This side frame carries one end of every linkage shaft in a three-pole contactor. With x from the middle pole and z from the box's underside, in mm, it holds 23 mm bushes at x -306.9, -56.9 and 193.1, z 176; an 18 mm bush at (142, 159); a 12 mm spring anchor at (-220, 164); M6 damper screws at (238, 122) and (262, 108); and M4 clip screws at (-30, 156.5), (75, 157), (168, 155) and (293, 164). It meets a hood at z 197, 6.35 mm plates under the hood from 24 to 59.5 beyond each pole (x -250, 0, 250), and an upright actuator plate at x 104 to 112, z 12 to 110.

The actuator fills the space left of that plate below z 117. Sockets must reach pins at each pole, z 168, beside a gauge 18.5 to their left; a 4.3 mm cable crosses at (129, 109). Shafts and actuator each press with 2 kN. 500 a year.

Everything here lies in one plane, so a laser-cut plate does it: S235, 7.94 mm thick, welded into the frame and powder coated.

It is a strip 51 mm high under the hood, clear above the actuator. A leg goes down beside the upright plate and tapers from the strip to 14 mm at its foot, as the bending moment does. A tab reaches down for the damper screws.

Notches 6.35 mm deep let the cross plates in flush. Tenons 16 mm long place the cheek in those plates, the hood and the upright plate, so welding needs little fixturing.

A 2 kN shaft load presses a bush seat with 2,000 / (23 x 7.94) = 11 MPa. The seats are reamed after welding, in line with the opposite side.

Slots 27 mm high at the poles pass the sockets and show the gauge. They leave 24 mm of the strip's height. The cable has a 16 mm port, with room for a grommet.

The model, in CadQuery:

```python
"""Front cheek."""

import math
import cadquery as cq

SHEET = 3.04
PLATE = 6.35
HEAVY = 7.94
HEIGHT = 200
SEAM_Z = 159
CEILING = HEIGHT - SHEET
POLE_PITCH = 250
POLE_XS = (-POLE_PITCH, 0, POLE_PITCH)
FRONT_INSERT = (47.5, -42.5)
PAD_EDGE = 12
BRIDGE_X = 24
STROKE = 32
PIVOT_Z, ROD_ARM, DRIVE_ARM = 176, 57.5, 115
SWING = math.degrees(math.asin(STROKE / 2 / DRIVE_ARM))  # to each side of plumb
SIN, COS = math.sin(math.radians(SWING)), math.cos(math.radians(SWING))
PIVOT_XS = [x - ROD_ARM * COS for x in POLE_XS]
DRIVE_X = PIVOT_XS[2]
ROD_PIN_Z = PIVOT_Z - ROD_ARM * SIN
AXIS_Z = PIVOT_Z - DRIVE_ARM
SHAFT_BUSH = 23
CHEEK_Z = 146
CHEEK_X = (-324, 300)
PIN_PORT = 27
PORT_SHIFT = 10
TENON_X, TENON_Z, TENON_L, TENON_H, TENON_PLAY = 40, 26, 16, 2.5, 0.2  # tenons place the cheeks in pole plates and bulkhead for welding, and the frame in the hood
DAMPER_X = POLE_XS[2]
DAMPER_BLOCK_Z = 115
DAMPER_BLOCK_W = 40
DAMPER_HOLE = 6.6
DAMPER_SCREWS = [(s * 12, -s * 7) for s in (-1, 1)]
ANCHOR_X = -220
ANCHOR_Z = 164
ANCHOR_HOLE = 12.2
TRIP_X = 142
TRIP_Z = SEAM_Z
TRIP_BUSH = 18
END_H = 98
BULKHEAD_X = 104
CLIP_REACH = 8
CHEEK_CLIPS = {"opening coil": (7, -30, 145), "both coils": (8, 75, 145), "open sensor": (4, 168, 145), "closed sensor": (4, 293, 154)}
CLIP_TAPS = [(x, v + d / 2 + CLIP_REACH) for d, x, v in CHEEK_CLIPS.values()]
PORT_X = 129
PORT_Z = 109
PORT_D = 16


def outline(corners, thickness):
    """A plate, centred on the XZ plane, through corners (u, v) or (u, v, radius)."""
    plate = (
        cq.Workplane("XZ", origin=(0, thickness / 2, 0))
        .polyline([c[:2] for c in corners])
        .close()
        .extrude(thickness)
    )
    for u, v, radius in (c for c in corners if len(c) == 3):
        plate = plate.edges(cq.selectors.NearestToPointSelector((u, 0, v))).fillet(radius)
    return plate


def cheek_plate():
    edge, foot = BULKHEAD_X + HEAVY, AXIS_Z - END_H / 2
    knee, tab = DAMPER_BLOCK_Z + 18, DAMPER_BLOCK_Z - 18
    left, right = (DAMPER_X + s * (DAMPER_BLOCK_W / 2 + 2) for s in (-1, 1))
    corners = [(CHEEK_X[0], CEILING), (CHEEK_X[0], CHEEK_Z, 10), (edge, CHEEK_Z, 12), (edge, foot), (edge + 14, foot, 8), (DRIVE_X + 24, knee, 8),
               (left, knee, 5), (left, tab, 8), (right, tab, 8), (right, CHEEK_Z, 12), (CHEEK_X[1], CHEEK_Z, 10), (CHEEK_X[1], CEILING)]
    notches = (
        cq.Workplane("XY", origin=(0, 0, CEILING - PLATE))
        .pushPoints([(x + BRIDGE_X - TENON_PLAY, 0) for x in POLE_XS])
        .box(FRONT_INSERT[0] + PAD_EDGE - BRIDGE_X + 2 * TENON_PLAY, HEAVY, PLATE, centered=(False, True, False))  # for a pole plate
    )
    top_tenons = (
        cq.Workplane("XY", origin=(0, 0, CEILING - PLATE))
        .pushPoints([(x + TENON_X, 0) for x in POLE_XS])
        .box(TENON_L, HEAVY, PLATE + TENON_H, centered=(True, True, False))
    )
    side_tenon = (
        cq.Workplane("XY", origin=(edge - TENON_H, 0, AXIS_Z + TENON_Z))
        .box(TENON_H, HEAVY, TENON_L, centered=(False, True, True))
    )
    holes = (
        cq.Workplane("XZ", origin=(0, HEAVY, 0))
        .pushPoints([(x, PIVOT_Z) for x in PIVOT_XS])
        .circle(SHAFT_BUSH / 2)  # each seat is drilled and reamed through both cheeks of the welded frame, which lies open on its side
        .pushPoints([(TRIP_X, TRIP_Z)])
        .circle(TRIP_BUSH / 2)
        .pushPoints([(x - PORT_SHIFT / 2, ROD_PIN_Z) for x in POLE_XS])
        .slot2D(PORT_SHIFT + PIN_PORT, PIN_PORT)  # with the covers off, the wipe gauge shows here, and a 16 mm socket reaches the pin's head; its nut is reached from the opposite side
        .pushPoints([(ANCHOR_X, ANCHOR_Z)])
        .circle(ANCHOR_HOLE / 2)
        .pushPoints([(PORT_X, PORT_Z)])
        .circle(PORT_D / 2)  # a sensor's cable crosses here
        .pushPoints([(DAMPER_X + x, DAMPER_BLOCK_Z + z) for x, z in DAMPER_SCREWS])
        .circle(DAMPER_HOLE / 2)
        .extrude(2 * HEAVY)
    )
    return outline(corners, HEAVY).cut(notches).union(top_tenons).union(side_tenon).cut(holes)


taps = cq.Workplane("XZ", origin=(0, HEAVY, 0)).pushPoints(CLIP_TAPS).circle(2).extrude(2 * HEAVY)

result = cheek_plate().cut(taps)
```
